Inside an oil-filled tail drive, this link carries a servo's motion to a steering shaft 130 mm away. Both ends turn on stainless shoulder pins of 3.96 mm diameter, set 14 mm out on parallel arms that swing together through ±25°, and each pin leaves 3 mm between arm and head. A stalled servo gives 3.2 N m, so the link must push or pull up to 252 N at full swing; it passes beside a hub of 7.5 mm radius on the steering shaft's axis, and twenty are needed a year.

Pushing is the hard case, because a thin strip buckles. At 8 × 2.5 mm its second moment is 10.4 mm⁴, so it holds π² × 110,000 × 10.4/130² = 670 N, 2.7 times the load. At 1.5 mm thick it would buckle at 145 N.

The 2.5 mm also leaves 0.25 on each side under the pin's head, so the link stays free. The width is limited by the hub: at 25° the link's centreline passes 12.7 mm from the shaft's axis, and an 8 mm strip clears the hub by 1.2. Across a hole 4 × 2.5 mm of metal remains, at 25 MPa.

Phosphor bronze runs well on stainless pins in oil, so no bushes are needed. The outline is laser-cut with round ends, and the two holes are then reamed to 4 mm, as a laser's edge is too rough for a bearing.

The model, in FreeCAD:

```python
"""Pushrod."""

import FreeCAD as App
import Part
from FreeCAD import Vector

PUSHROD_T = 2.5
PUSHROD_W = 8
PIN_D = 4
SERVO_X = 130
PUSHROD_HOLES = [Part.makeCylinder(PIN_D / 2, PUSHROD_T + 2, Vector(x, 0, -1)) for x in (0, SERVO_X)]


def pushrod_outline():
    r = PUSHROD_W / 2
    return Part.Face(Part.Wire([
        Part.LineSegment(Vector(0, -r, 0), Vector(SERVO_X, -r, 0)).toShape(),
        Part.Arc(Vector(SERVO_X, -r, 0), Vector(SERVO_X + r, 0, 0), Vector(SERVO_X, r, 0)).toShape(),
        Part.LineSegment(Vector(SERVO_X, r, 0), Vector(0, r, 0)).toShape(),
        Part.Arc(Vector(0, r, 0), Vector(-r, 0, 0), Vector(0, -r, 0)).toShape(),
    ]))


def make_pushrod():
    rod = pushrod_outline().extrude(Vector(0, 0, PUSHROD_T))
    return rod.cut(PUSHROD_HOLES)


result = make_pushrod()
Part.show(result)
```
